Two wrist joints on each palletizing robot need a cover over their electronics, 600 covers a year, and a fitter must be able to take it off from outside. The datum is the joint's axis at the low part of the housing's rim. The housing is an oval 110 mm wide, its ends centred at 0 and −27 mm. Its rim lies at height 0 behind −35 mm, slopes up, and lies at 39 from +22 mm forward. M3 threads stand at (42, ±22) on height 39 and at (−59, ±35) on height 0. A Ø84 circuit board with cables arching up to height 55.5 lies under the cover. It meets dust, splashes and knocks. On one of the two joints, M3 hexagon posts, 5 mm across flats, stand on the cover in place of the screws and hold up a 160 g scanner; otherwise it carries no working load.

Cables up to 55.5 mm high set the height: the cap is 60 mm tall with a 2.5 mm wall, so 2 mm stay free under its roof.

At 600 a year a moulded ABS cap repays a simple tool, and the shape keeps it simple. All walls have 1° of draft. The outside and the screw wells draw upward, the inside draws downward, and no slides are needed. The draft has a price: at the high part of the rim the cap is about 0.7 mm smaller than the housing all round.

Each M3 screw sits at the bottom of a well on a 3 mm floor, close to its thread. A short screw then does, and it clamps the rim directly instead of pulling on the roof. The wells are 6.5 mm wide at the floor, so the scanner's posts, 5.8 mm over their corners, go in as well. The wells stand in bosses joined to the outer wall, which stiffen it against knocks. The top edge is rounded by 12 mm. The rim closes on a bead of sealant. The bead must pass inside the four screw holes, because water that stands in a well can run down past the screw.

The model, in build123d:

```python
"""Wrist cap. Its z = 0 lies on the joint's axis, 37 mm below the brief's datum."""

import math
from types import SimpleNamespace as Sizes
from build123d import *

SEAM_GAP = 1
PLATE = 9
PCB = 1.6
BEARING_WIDTH = 7
UPPER_PILLAR = 12
CAP_DRAFT, WELL_FLOOR = 1, 3
SEAL = Sizes(lip=0.15, land=2.5, width=3, depth=1, play=0.6)  # a dust ring at the joint's output, not the seal of the cap's rim
WINDING = 5


def joint_size(**given):
    """One size of joint. Its axis is z, the output at -z, the cap at +z, the branch along +x."""
    j = Sizes(**given)
    j.r = j.d / 2
    j.face_z = -j.seam - SEAM_GAP
    j.gear_z = j.face_z + j.flange
    j.bulkhead_z = j.gear_z + j.gear_length
    j.carrier_z = j.bulkhead_z + j.bulkhead
    j.stator_z = j.carrier_z + j.floor + j.fix.d + 2
    j.plate_z = j.stator_z + j.stator_length + 3
    j.stack_z = j.stator_z + j.stator_length - WINDING
    j.brake_z = j.plate_z + PLATE
    j.reader_z = j.brake_z + j.brake_length + 8
    j.drive_z = j.reader_z + PCB + UPPER_PILLAR
    j.tube_end_z = j.drive_z + 4
    j.nose_z = j.gear_z + 5
    j.bearing_z = (j.carrier_z + j.floor - BEARING_WIDTH, j.plate_z - 2)
    j.key_z = (j.nose_z + 7, j.brake_z + j.brake_length / 2)
    j.skirt_d = j.gear_d + 3
    j.flange_d = j.skirt_d - 2 * SEAL.play
    j.lugs = [(x0 + j.lug_r * math.cos(math.radians(a)), side * j.lug_r * math.sin(math.radians(a)), j.cap - depth, side * a)
              for x0, a, depth in ((0, 28, j.shallow), (-j.bulge, 133, j.deep)) for side in (1, -1)]
    return j


def screws_on(circle, count, d, length):
    return Sizes(circle=circle, count=count, d=d, length=length)


WRIST = joint_size(
    name="Wrist", d=110, bulge=27, seam=75, cap=97, branch=77, step=42, blend=12, crown=12, deep=60, shallow=21, slope=(-35, 22),
    wall=5, cap_wall=2.5, lug_r=47.5, small=3, branch_flange=12, mouth=44, flange=8, dowel=4, bulkhead=7, pilot=48, floor=7,
    gear_d=98, gear_length=29, ring_length=20, spline_d=75, roller=3, flex_d=64, size=25, ratio=100, gear_grams=1100,
    out=screws_on(89, 12, 4, 35), fix=screws_on(60, 12, 4, 20), link=screws_on(58, 8, 5, 20),
    carrier_d=84, stator_d=70, stator_bore=44, stator_length=28, hub=32, watts=400, motor_torque=1.1, lead=2.5, stator_grams=380,
    shaft=25, bearing_d=37, bearing="6805", tube=18, tube_bore=16, brake_d=62, brake_length=20, brake_torque=1.5, drive_d=84, amps=20,
    rated=87, peak=200, speed=180)
CLEAR = {2.5: 2.9, 3: 3.4, 4: 4.5, 5: 5.5, 6: 6.6, 8: 9, 10: 11}


def outline(points, plane=Plane.XY):
    """A closed outline; a third number rounds that corner."""
    with BuildSketch(plane) as sketch:
        Polygon(*[p[:2] for p in points], align=None)
        for x, y, radius in (p for p in points if len(p) == 3):
            fillet(sketch.vertices().sort_by_distance((x, y, 0))[0], radius)
    return sketch.sketch


def section(points, edge=0.5):
    """Half the section of a round piece, as (radius, z), with lead-in chamfers on its square outside corners."""
    turn = math.copysign(1, sum(a[0] * b[1] - a[1] * b[0] for a, b in zip(points, points[1:] + points[:1])))
    corners = []
    for before, p, after in zip(points[-1:] + points, points, points[1:] + points[:1]):
        a, b = (Vector(q[0] - p[0], q[1] - p[1]) for q in (before, after))
        square = abs(a.normalized().dot(b.normalized())) < 0.01 and a.cross(b).Z * turn < 0
        if edge and square and len(p) == 2 and p[0] > 0 and min(a.length, b.length) > 2.2 * edge:
            corners += [(p[0] + v.normalized().X * edge, p[1] + v.normalized().Y * edge) for v in (a, b)]
        else:
            corners.append(p)
    return outline(corners, Plane.XZ)


def oval(radius, bulge, z):
    with BuildSketch(Plane.XY.offset(z)) as sketch:
        with Locations((-bulge / 2, 0)):
            SlotCenterToCenter(bulge, 2 * radius)
    return sketch.sketch


def over_rim(j):
    """All that lies above the rim, which is deep at the bulge and slopes up toward the branch."""
    far, deep, shallow = 2 * j.d, j.cap - j.deep, j.cap - j.shallow
    with BuildPart() as space:
        extrude(outline([(-far, deep), (j.slope[0], deep), (j.slope[1], shallow), (far, shallow), (far, far), (-far, far)], Plane.XZ), far, both=True)
    return space.part


def lug_outline(j, lug, radius, z):
    x, y, _, angle = lug
    with BuildSketch(Plane.XY.offset(z)) as sketch:
        with Locations(Pos(x, y) * Rot(0, 0, angle) * Pos(6, 0)):
            SlotCenterToCenter(12, 2 * radius)
    return sketch.sketch


def cap_body(j, inside=False):
    """The cap's drafted outside, or the room under it less the four screw bosses."""
    wall = j.cap_wall * inside
    with BuildPart() as body:
        extrude(oval(j.r - wall, j.bulge, j.cap - j.deep), j.deep - wall, taper=CAP_DRAFT)
        fillet(body.edges().group_by(Axis.Z)[-1], j.crown - wall)
        for lug in j.lugs if inside else []:
            extrude(lug_outline(j, lug, well_radius(j) + 1.6, lug[2] - 1), j.deep + 1, taper=-CAP_DRAFT, mode=Mode.SUBTRACT)
    return body.part


def well_radius(j):
    return 0.75 * j.small + 1


def cap_wells(j):
    """The cones that the screws sit in, with their holes."""
    wells = []
    for x, y, z, _ in j.lugs:
        hole, depth = CLEAR[j.small] / 2, j.cap - z + 1
        with BuildPart() as well:
            revolve(section([(0, 0), (hole, 0), (hole, WELL_FLOOR), (well_radius(j), WELL_FLOOR),
                             (well_radius(j) + depth * math.tan(math.radians(CAP_DRAFT)), depth), (0, depth)], 0), Axis.Z)
        wells.append(Pos(x, y, z) * well.part)
    return wells


j = WRIST

# Its rim closes on a formed-in-place bead of sealant, which is left out
with BuildPart() as part:
    add(cap_body(j))
    add(cap_body(j, inside=True), mode=Mode.SUBTRACT)
    add(over_rim(j), mode=Mode.INTERSECT)
    add(cap_wells(j), mode=Mode.SUBTRACT)

result = part.part
```
